The swivel drive of an X-ray stand needs a toothed wheel between its motor pinion and a fixed gear ring. Both have module 3 teeth: the ring 156, the pinion 18, with their axes 597 mm apart; the wheel stands on the line between them. Heights count from the lower edge of the ring's teeth, which reach up to 20 mm; the pinion's run from −3 to 22 mm.

The wheel turns on a 6205 ball bearing (52 x 25 x 15 mm) standing from 0 to 15 mm, under a pin head 32 mm across and 5 mm high. The axis is upright, and the wheel's weight must rest on the bearing. Peak torque at the ring is 600 N m, in either direction. It runs greased inside a closed housing; 150 are needed a year.

The tooth count follows from the axes: 597 = 1.5 × (156 + 18 + 2z) gives 112 teeth and a 336 mm pitch circle. The wheel is 20 mm thick, the full width of the ring's teeth.

The peak tooth force is 600 / 0.234 = 2.6 kN. Over a 20 mm face at module 3 that bends the teeth at roughly 95 MPa, which C45 carries without hardening. Both meshes push the same way, so the bearing takes 5.1 kN.

The blank is laser-cut, bored and hobbed, then blackened. The bearing seat is 51.99 mm, a light press, and 15 mm deep. Above it a 5 mm lip with a 46 mm bore rests on the outer ring and clears the pin's head. Five 80 mm holes take out 3.9 kg and leave about 28 mm under the tooth roots. Five 6.6 mm holes between them hold the blank for machining.

The part in CadQuery (millimetres):

```python
"""Idler wheel."""

import math
import cadquery as cq

BOTH = (-1, 1)


def polar(radius, angle):
    return radius * math.cos(math.radians(angle)), radius * math.sin(math.radians(angle))


def bolt_circle(diameter, count, start=0):
    return [polar(diameter / 2, start + 360 * k / count) for k in range(count)]


BACKLASH = 0.15
CLEARANCE = {3: 3.2, 4: 4.5, 5: 5.5, 6: 6.6, 8: 9, 10: 11, 12: 13.5, 20: 22}
MODULE = 3
IDLER_TEETH = 112
IDLER_T = 20
IDLER_CLAMPS = bolt_circle(260, 5, 36)
BEARING_D = 52
BEARING_W = 15
BEARING_SEAT = BEARING_D - 0.01


def gear_outline(module, teeth):
    """Involute teeth of 20 degrees, one of them on +x."""
    pitch_r, step = module * teeth / 2, 360 / teeth
    base, root, tip = pitch_r * math.cos(math.radians(20)), pitch_r - 1.25 * module, pitch_r + module
    involute = lambda r: math.tan(math.acos(base / r)) - math.acos(base / r)
    half = lambda r: math.degrees((math.pi * module / 2 - BACKLASH) / (2 * pitch_r) + involute(pitch_r) - involute(r))
    radii = [root + (tip - root) * f for f in (0, 0.4, 1)]

    outline = cq.Workplane("XY").moveTo(*polar(root, -half(root)))
    for k in range(teeth):
        rise, fall = ([polar(r, k * step + s * half(r)) for r in radii] for s in BOTH)
        if k > 0:
            outline = outline.lineTo(*rise[0])
        outline = (
            outline.threePointArc(rise[1], rise[2])
            .lineTo(*fall[2])
            .threePointArc(fall[1], fall[0])
        )
    return outline.close()


bearing_seat = cq.Workplane("XY").circle(BEARING_SEAT / 2).extrude(BEARING_W)

result = (
    gear_outline(MODULE, IDLER_TEETH)
    .extrude(IDLER_T)
    .cut(bearing_seat)
    .faces(">Z")
    .workplane(origin=(0, 0, 0))
    .pushPoints([(0, 0)])
    .hole(BEARING_D - 6)
    .polarArray(96, 0, 360, 5)
    .hole(80)
    .pushPoints(IDLER_CLAMPS)
    .hole(CLEARANCE[6])
)
```
